Every coil side in our 12-slot stator must be parted from the iron and from the neighbouring phase. Design the piece that does this for one coil side; 24 go in a motor, 2.4 million a year.

Measured from the motor's axis and a tooth's centre line: the tooth's flank lies 2.3 mm off the line. At 19.9 mm from the axis it turns into a shoe, 1.8 mm long, that leans 24.6° inward. The yoke's flat face is at 24.8 mm. The slot's middle plane stands 15° from the centre line, and the next coil begins there. The stack is 35 mm long. At both ends, insulators continue the yoke's face and the first 1.1 mm of the shoe by 4.8 mm, but the tooth's flank by only 1.7 mm, the last 0.7 mm of it rounded for the wire.

The coil of 0.44 mm wire is wound after the piece is in, and needs every bit of room. The supply is a 200 V inverter; the winding may reach 120 °C.

Room for copper decides this part, so it is a film: PET, 0.25 mm thick, heat-formed to the slot. Two of them part neighbouring phases with 0.5 mm.

The film follows the shoe, the tooth and the whole yoke face in one strip. Its shoe leg is 2.7 mm, which runs 0.9 mm past the iron's tip. At 37.6 mm long it laps 1.3 mm over the insulator at each end, so no iron edge is bare.

The fourth side cannot be there during winding. It starts as a flap in line with the yoke leg, out of the wire's way, and is folded down the slot's middle once the coil is wound. The flap takes 5.8 mm, the slot's depth from yoke to shoe. Its outer face keeps 0.03 mm off the middle plane, to leave the next segment its place. The bends have a 0.5 mm radius.

The part in FreeCAD (millimetres):

```python
"""Slot liner. It wraps one side of a coil all round, and so parts it from the iron and from the next phase.

It is drawn with the flap folded down, as it ends up; with folded = False the flap stands open, as it is made and as winding needs it.
"""

import math
import FreeCAD as App
import Part
from FreeCAD import Vector

SLOTS = 12
STACK = 35
BORE_D = 37.5
TOOTH_W, YOKE_Y, SHOE_Y, SHOE_TIP, SLOT_MOUTH = 4.6, 24.8, 19.9, 0.8, 2.2
LINER_T, LINER_L, LINER_SHOE_LEG, LINER_FLAP, LINER_PLAY = 0.25, STACK + 2.6, 2.7, 5.8, 0.03  # the film laps over both insulators


def tan(degrees):
    return math.tan(math.radians(degrees))


def polar(radius, degrees):
    return radius * math.cos(math.radians(degrees)), radius * math.sin(math.radians(degrees))


HALF_PITCH = 180 / SLOTS
TIP_ANGLE = 90 - HALF_PITCH + math.degrees(SLOT_MOUTH / BORE_D)
SHOE_BACK = polar(BORE_D / 2 + SHOE_TIP, TIP_ANGLE)
SHOE_ANGLE = math.degrees(math.atan2(SHOE_Y - SHOE_BACK[1], SHOE_BACK[0] - TOOTH_W / 2))


def liner_path():
    """The film's outer face: along the shoe, up the tooth, along the whole yoke, and back down the middle of the slot."""
    root, fold = Vector(TOOTH_W / 2, SHOE_Y, 0), Vector(YOKE_Y * tan(HALF_PITCH) - LINER_PLAY, YOKE_Y, 0)
    return [root + Vector(*polar(LINER_SHOE_LEG, -SHOE_ANGLE)), root, Vector(TOOTH_W / 2, YOKE_Y, 0), fold, fold - Vector(*polar(LINER_FLAP, 90 - HALF_PITCH))]


def right_of(a, b):
    """The unit vector to the right of the way from a to b."""
    way = (b - a).normalize()
    return Vector(way.y, -way.x, 0)


def film_side(path, depth):
    """The edges and both ends of the rounded path, moved to the right by depth."""
    bend = 2 * LINER_T
    radius = bend - depth
    start = path[0] + right_of(path[0], path[1]) * depth
    end = path[-1] + right_of(path[-2], path[-1]) * depth
    edges, last = [], start
    for a, b, c in zip(path, path[1:], path[2:]):
        right_in, right_out = right_of(a, b), right_of(b, c)
        inward = (right_in + right_out).normalize()
        centre = b + inward * (bend / inward.dot(right_in))
        arc_start, arc_end = centre - right_in * radius, centre - right_out * radius
        edges.append(Part.LineSegment(last, arc_start).toShape())
        edges.append(Part.Arc(arc_start, centre - inward * radius, arc_end).toShape())
        last = arc_end
    edges.append(Part.LineSegment(last, end).toShape())
    return edges, start, end


folded = True

shoe, root, corner, fold, flap = liner_path()
path = [shoe, root, corner, fold, flap] if folded else [shoe, root, corner, fold + Vector(LINER_FLAP - 2.5 * LINER_T, 0, 0)]

outer, outer_start, outer_end = film_side(path, 0)
inner, inner_start, inner_end = film_side(path, LINER_T)
flap_end = Part.LineSegment(outer_end, inner_end).toShape()
shoe_end = Part.LineSegment(inner_start, outer_start).toShape()
profile = Part.Face(Part.Wire(outer + [flap_end] + inner[::-1] + [shoe_end]))
profile.translate(Vector(0, 0, -LINER_L / 2))
liner = profile.extrude(Vector(0, 0, LINER_L))

result = liner
Part.show(result)
```
